Design the white outer cover of a toy camera drone. It is the face the customer sees, and it holds the power button and the socket for a plug-in obstacle unit. Coordinates in mm from floor level at mid-body, z up, nose to -y.

- Shell below: four cups, 3.5 bore, floors at z 46 for (±9, -47) and z 48 for (±9, 42); 1.4 screws come up through them.
- Obstacle unit: stands at z 55.2 on (0, -4). Its tapered plug is 9.8 across with a flat on the tail side, and snaps under an edge 7.4 down. It is pulled off by hand.
- Switch board: hangs with its top at z 47.6, from 1.4 screws at x ±8.6, y -28.8 and -4. The switch is at (0, -28.8), its top at z 51.9; it needs 1.6 N over 0.25.
- Front rotor blades sweep over the front corners, no lower than z 55.5.

Dry use, 0 to 40 °C. We build 200,000 a year.

A glossy domed skin with bosses and a socket on its back is an injection moulding. I use white ABS, 1 mm thick, from a polished cavity, with the gate hidden at the lip of the nose.

The button needs no separate part. A 0.6 mm slit frees a disc 10 mm across, except for a neck 5.5 mm wide on the tail side, which bends. The plunger sits near the disc's free edge, over the switch, where the movement is greatest, and it stops 0.25 mm above the switch. Slits in the disc draw the power sign.

The sensor's socket is a tube with a 10 mm bore, 1 mm walls and a flat as its key. It ends 7.4 mm below the top, so the plug's barbs catch under its rim, and a 45° mouth squeezes them on the way in.

Four bosses 3 mm across drop into the shell's cups, and four more hold the switch board. All the screws enter from inside, so none shows. Plain bosses of 3.2 mm, with holes only as deep as the screws need, would leave sink marks in the glossy face: their walls would be 1.15 mm thick where they meet the 1 mm skin, and over the holes the plastic would be 1.4 to 2.5 mm thick. So the bosses are 3 mm across, still twice the screw's diameter, as ABS needs. Their holes run on to 0.7 mm below the outside, and a groove 0.6 mm wide and 0.3 mm deep thins the skin round each root. The walls are at most 1.03 mm thick there, and the largest ball that fits into a root is (0.515² + 0.7²) / 0.7 = 1.08 mm across. A rib of 0.6 times the skin, the usual limit under a glossy face, gives (0.3² + 1²) / 1 = 1.09 mm.

The model, in CadQuery:

```python
"""Top cover."""

import math
import cadquery as cq

THIN = 1  # wall of the cover
DRAFT = 1
SMALL_PILOT = 1.1
SMALL_BOSS = 3
CORE_L = 7  # reach of the cores in and round a boss, before the skin cuts them short
ROOT_SKIN, GROOVE_D = 0.7, 4.3  # against sink marks: skin left over a boss's hole and in the groove round its root
SEAM = 39.5
CROWN = [(-70, 28, 44, 21, 0), (-60, 31, 48.7, 18.5, 0.3), (-50, 32.5, 51.6, 15.5, 0.7), (-40, 32.5, 53.2, 14.7, 0.8), (-30, 32, 54.2, 15.5, 0.7),
         (-20, 31, 54.8, 18.5, 0.35), (-10, 30, 55.1, 21, 0), (0, 29, 55.2, 22, 0), (10, 29.5, 55.1, 22, 0), (20, 30.5, 54.9, 22, 0), (30, 31.5, 54.6, 22, 0),
         (40, 32, 54.2, 22, 0), (50, 31, 53.6, 22, 0), (60, 29, 52.6, 22, 0), (70, 26.5, 49.5, 22, 0)]  # y, half width, top, x of the crease, depth of the scoop
CROWN_BASE, FULLNESS = 36, 2.8
COVER = [(0, 57.8), (9, 56.9), (17.4, 54.3), (16, -3.7), (26.2, -11.3), (26.7, -23), (27.3, -37), (26.5, -49), (24.8, -57),
         (21.8, -62.3), (17, -65.3), (9, -67.4), (0, -68)]
COVER_SCREWS = [(-9, -47, 46), (9, -47, 46), (-9, 42, 48), (9, 42, 48)]  # x, y, foot of the boss
BUTTON_Y = -24.7
BUTTON_R = 5
BUTTON_SLIT = 0.6
BUTTON_NECK = 5.5
SWITCH_Y = BUTTON_Y - BUTTON_R + 0.9
SWITCH_H = 4.3
SWITCH_GAP = 0.25
NECK_Y = -4
NECK_FOOT = 55.2
KEY_Z, KEY_SOCKET = 47.6, NECK_Y - SWITCH_Y  # top of the button board, and the sensor's socket from the switch
KEY_SCREWS = [(x, y) for y in (0, KEY_SOCKET) for x in (-8.6, 8.6)]
PLUG_D = 10
PLUG_FLAT = 4.2
PLUG_L = 7.4
PLUG_MOUTH = 0.7


def slope(degrees):
    return math.tan(math.radians(degrees))


def post(d, x, y, root, end, draft=DRAFT):
    """A round boss or core pin along z, d across at its free end."""
    length = abs(end - root)
    direction = cq.Vector(0, 0, 1 if end > root else -1)
    return cq.Solid.makeCone(d / 2 + length * slope(draft), d / 2, length, cq.Vector(x, y, root), direction)


def outline(half, z):
    """A symmetric outline of lines and curves from its right half."""
    mirrored = lambda points: [(-x, y) for x, y in points[::-1]]
    top, waist, chin = half[:3], half[3], half[4:]
    return (
        cq.Workplane("XY", origin=(0, 0, z))
        .moveTo(*top[-1])
        .lineTo(*waist)
        .lineTo(*chin[0])
        .spline(chin[1:] + mirrored(chin[:-1]), includeCurrent=True)
        .lineTo(-waist[0], waist[1])
        .lineTo(-top[-1][0], top[-1][1])
        .spline(mirrored(top[1:-1]) + top, includeCurrent=True)
        .close()
    )


def crown_arch(k, depth):
    """Left scoop, middle and right scoop of one section of the back, at a depth below the cover's outside."""
    y, half, top, crease, scoop = CROWN[k]
    before, after = CROWN[max(k - 1, 0)], CROWN[min(k + 1, len(CROWN) - 1)]
    wide, high = half - depth, top - CROWN_BASE - depth * math.hypot(1, (after[2] - before[2]) / (after[0] - before[0]))
    height = lambda x: (1 - abs(x / wide) ** FULLNESS) ** (1 / FULLNESS)
    middle = [cq.Vector(crease * i / 4, y, CROWN_BASE + high * height(crease * i / 4)) for i in range(-4, 5)]
    right = [middle[-1]]
    for i in range(1, 8):
        turn = math.atan2(height(crease), crease / wide) * (1 - i / 7)
        reach = (math.cos(turn) ** FULLNESS + math.sin(turn) ** FULLNESS) ** (-1 / FULLNESS)
        dent = scoop * math.sin(math.pi * i / 5) * (i < 5)
        right.append(cq.Vector(wide * reach * math.cos(turn), y, CROWN_BASE + high * reach * math.sin(turn) - dent))
    return [cq.Vector(-p.x, p.y, p.z) for p in right[::-1]], middle, right


def crown(depth, down_to=None):
    """The domed back below a depth: solid, or a skin that ends at a second depth."""
    curve = lambda run: cq.Edge.makeSpline(run, parameters=list(range(len(run)))) if len(run) > 2 else cq.Edge.makeLine(*run)
    sections = []
    for k in range(len(CROWN)):
        top = crown_arch(k, depth)
        under = [run[::-1] for run in crown_arch(k, down_to)[::-1]] if down_to else []
        closing = [[top[2][-1], under[0][0]], *under, [under[2][-1], top[0][0]]] if under else [[top[2][-1], top[0][0]]]
        sections.append(cq.Wire.assembleEdges([curve(run) for run in (*top, *closing)]))
    return cq.Solid.makeLoft(sections)


def skin_at(x, y):
    """Height of the outside between the creases, by a cubic through the four nearest sections."""
    near = sorted(CROWN, key=lambda row: abs(row[0] - y))[:4]
    height = lambda half, top: CROWN_BASE + (top - CROWN_BASE) * (1 - abs(x / half) ** FULLNESS) ** (1 / FULLNESS)
    return sum(height(*row[1:3]) * math.prod((y - other[0]) / (row[0] - other[0]) for other in near if other != row) for row in near)


def core(d, x, y, foot):
    """A core pin in or round a boss; it ends under the skin on a slanted plane, which cuts faster than a curved end."""
    across = cq.Vector(2, 0, skin_at(x + 1, y) - skin_at(x - 1, y))
    along = cq.Vector(0, 2, skin_at(x, y + 1) - skin_at(x, y - 1))
    inward = along.cross(across).normalized()
    end = cq.Vector(x, y, skin_at(x, y)) + inward * ROOT_SKIN
    return post(d, x, y, foot - 1, foot + CORE_L, 0.5).intersect(cq.Solid.makeCylinder(6, 12, end, inward))


def sensor_plug(d, top, length, draft=0.5):
    """The keyed, tapered shape of the sensor's plug, of its bore and of its socket."""

    def section(plane, margin):
        r, flat = d / 2 - margin, PLUG_FLAT + (d - PLUG_D) / 2 - margin
        x = math.sqrt(r**2 - flat**2)
        return plane.moveTo(-x, flat).threePointArc((0, -r), (x, flat)).close()

    upper = section(cq.Workplane("XY", origin=(0, NECK_Y, top)), 0)
    return section(upper.workplane(offset=-length), length * slope(draft)).loft()


def make_top_cover():
    cover = outline(COVER, SEAM).extrude(20).intersect(crown(0, THIN))

    bosses = COVER_SCREWS + [(x, SWITCH_Y + y, KEY_Z) for x, y in KEY_SCREWS]  # for the shell and the button board
    inside = crown(THIN / 2)
    grooves = [core(GROOVE_D, *boss) for boss in bosses]  # each boss leaves a groove of this
    posts = [post(SMALL_BOSS, x, y, 58, foot, 0.5).intersect(inside) for x, y, foot in bosses]
    pilots = [core(SMALL_PILOT - 0.05, *boss) for boss in bosses]
    cover = (
        cover.cut(cq.Compound.makeCompound(grooves))
        .union(cq.Compound.makeCompound(posts))
        .cut(cq.Compound.makeCompound(pilots))
    )

    # socket for the sensor
    cover = (
        cover.union(post(PLUG_D + 2 * THIN - 0.1, 0, NECK_Y, NECK_FOOT - THIN / 2, NECK_FOOT - PLUG_L))
        .cut(sensor_plug(PLUG_D, NECK_FOOT + 0.5, PLUG_L + 1))
        .cut(sensor_plug(PLUG_D + 2 * PLUG_MOUTH + 1, NECK_FOOT + 0.5, PLUG_MOUTH + 0.6, 45))
    )

    # plunger
    cover = cover.union(post(1.5, 0, SWITCH_Y, 53.8, KEY_Z + SWITCH_H + SWITCH_GAP))

    # the slit that frees the power button
    slit = (
        cq.Sketch()
        .circle(BUTTON_R + BUTTON_SLIT)
        .circle(BUTTON_R, mode="s")
        .push([(0, BUTTON_R)])
        .rect(BUTTON_NECK, 2 * BUTTON_R, mode="s")
        .reset()
    )
    # the slits of its sign
    sign = (
        cq.Sketch()
        .circle(3)
        .circle(3 - BUTTON_SLIT, mode="s")
        .polygon([(0, 0), (-4, -3.6), (4, -3.6), (0, 0)], mode="s")
        .push([(0, -1.65)])
        .rect(BUTTON_SLIT, 3.1)
        .reset()
    )
    button = cq.Workplane("XY", origin=(0, BUTTON_Y, 52))
    return cover.cut(button.placeSketch(slit).extrude(4)).cut(button.placeSketch(sign).extrude(4))


result = make_top_cover()
```
